- Closes the round mouth at the elbow end of a robot's hollow arm and carries the gland where the cable conduit leaves.
- Datum: the mouth's axis and its flat face.
- The mouth is 128 mm across; the face is flat out to 160 mm. It has six M4 threads on a 144 mm circle, one every 60°.
- The gland is bought: a split flange of 70 × 50 mm with two M5 screws 56 mm apart, round a 28.5 mm conduit that swivels in it.
- Cables come with their plugs on and are drawn in after the cover is fitted. The plugs need a 40 mm hole, and nobody can reach behind the cover by then.
- Spatter and dust, IP54. 1,000 a year.

The gland's screws set the thickness. Nuts behind the cover are out of reach, so the M5 threads are cut in the sheet itself. At 4 mm they have five turns, enough for a gland that holds only a conduit.

The cover is a disc 158 mm across, laser-cut from aluminium 5052, tumbled and painted. It laps the mouth by 15 mm all round and stays on the flat of the face. Six 4.5 mm holes match the arm's threads. Metal on metal would not keep IP54, so a bead of liquid gasket goes on the face, between the mouth and the screws, before the cover is fitted.

The 40 mm hole in the middle lets the finished plugs through one by one. The gland's flange then covers it with at least 5 mm to spare on every side, which leaves a seat for its gasket.

The part in build123d (millimetres):

```python
"""Elbow cover."""

import math
from collections import namedtuple
from build123d import *

Holes = namedtuple("Holes", "axis level spots d depth kind pitch", defaults=("drill", None))
Cycloid = namedtuple("Cycloid", "od circle count screw body flange top carrier out out_circle out_count out_screw bore")
CENTRE = [(0, 0)]


def polar(r, angle, at=(0, 0)):
    return at[0] + r * math.cos(math.radians(angle)), at[1] + r * math.sin(math.radians(angle))


def ring(circle, count, start=0, at=(0, 0)):
    return [polar(circle / 2, start + 360 * k / count, at) for k in range(count)]


def grid(us, vs):
    return [(u, v) for u in us for v in vs]


PITCH = {3: 0.5, 4: 0.7, 5: 0.8, 6: 1, 8: 1.25, 10: 1.5, 12: 1.75, 16: 2}
CLEAR = {3: 3.4, 4: 4.5, 5: 5.5, 6: 6.6, 8: 9, 10: 11, 12: 13.5, 16: 18}
LEAD_IN = 0.5
PIN_RUN_OUT = 0.5
ARM_L = 580
J2_UNIT = Cycloid(222, 206, 16, 8, 190, 15, 33, 160, 40, 120, 10, 12, 37)
J3_UNIT = Cycloid(145, 132, 12, 6, 118, 12, 33, 96, 40, 74, 8, 10, 37)
BOSS_R = 112
HUBS = [(0, BOSS_R, 88, J2_UNIT), (ARM_L, 87, 64, J3_UNIT)]  # z, radius, radius of the mouth, reducer
HUB_COVER_T = 4
HUB_SCREWS = 6
PLUG_WAY = 40
GLAND_SCREWS = grid((-28, 28), (0,))
GLAND_TAPS = Holes("+Z", HUB_COVER_T, GLAND_SCREWS, 5, HUB_COVER_T, "tap through")
WAYS = {"+X": (1, 0, 0), "-X": (-1, 0, 0), "+Y": (0, 1, 0), "-Y": (0, -1, 0), "+Z": (0, 0, 1), "-Z": (0, 0, -1)}
UP, DOWN = (Align.CENTER, Align.CENTER, Align.MIN), (Align.CENTER, Align.CENTER, Align.MAX)


def point(axis, level, spot=(0, 0)):
    k = "XYZ".index(axis[1])
    return (*spot[:k], level, *spot[k:])


def on(axis, level=0, spot=(0, 0), turn=0):
    """A place whose z looks along the axis."""
    return Plane(point(axis, level, spot), WAYS["+Y" if axis[1] == "X" else "+X"], WAYS[axis]).location * Rot(0, 0, turn)


def over(holes, grip=0, frame=Location()):
    """The places of what goes into these holes through a piece that is grip thick."""
    return [frame * on(holes.axis, holes.level, spot) * Pos(0, 0, grip) for spot in holes.spots]


def outline(corners):
    """A sketch through corners (u, v) or (u, v, radius)."""
    turning = sum(a[0] * b[1] - a[1] * b[0] for a, b in zip(corners, [*corners[1:], corners[0]]))
    with BuildSketch() as shape:
        Polygon(*[c[:2] for c in corners[:: 1 if turning > 0 else -1]], align=None)
        for u, v, radius in [c for c in corners if len(c) == 3]:
            fillet(shape.vertices().sort_by_distance((u, v, 0))[0], radius)
    return shape.sketch


def turn(profile, place=Location(), mode=Mode.ADD):
    """Revolves corners (radius, z) about the z of a place."""
    revolve(place * (Plane.XZ * outline(profile)), Axis.Z.located(place), mode=mode)


def rod(places, d, height, mode=Mode.ADD):
    with Locations(*places):
        Cylinder(d / 2, abs(height), align=UP if height > 0 else DOWN, mode=mode)


def pitch_of(holes):
    return holes.pitch or PITCH[holes.d]


def drill(*groups, frames=(Location(),)):
    for holes in groups:
        mouths = [mouth for frame in frames for mouth in over(holes, 0, frame)]
        if holes.kind != "blind":
            rod(mouths, holes.d, -holes.depth, Mode.SUBTRACT)
        if holes.kind == "tap":  # the tap drill goes three pitches deeper
            rod(mouths, holes.d - pitch_of(holes), -holes.depth - 3 * pitch_of(holes), Mode.SUBTRACT)
        if holes.kind in ("pin", "blind"):
            r, floor = (holes.d / 2 - 0.1, -holes.depth - PIN_RUN_OUT) if holes.kind == "pin" else (holes.d / 2, -holes.depth)
            for mouth in mouths:
                turn([(0, 0), (r, 0), (r, floor), (0, floor - 0.6 * r)], mouth, Mode.SUBTRACT)
        if holes.kind == "seat":
            with Locations(*mouths):
                Cone(holes.d / 2, holes.d / 2 + LEAD_IN, LEAD_IN, align=DOWN, mode=Mode.SUBTRACT)


def pierce(spots, d, t):
    drill(Holes("+Z", t, spots, d, t))


mouth = HUBS[1][2]

with BuildPart() as cover:
    Cylinder(mouth + 15, HUB_COVER_T, align=UP)
    pierce(ring(2 * mouth + 16, HUB_SCREWS), CLEAR[4], HUB_COVER_T)
    pierce(CENTRE, PLUG_WAY, HUB_COVER_T)
    drill(GLAND_TAPS)

result = cover.part
```
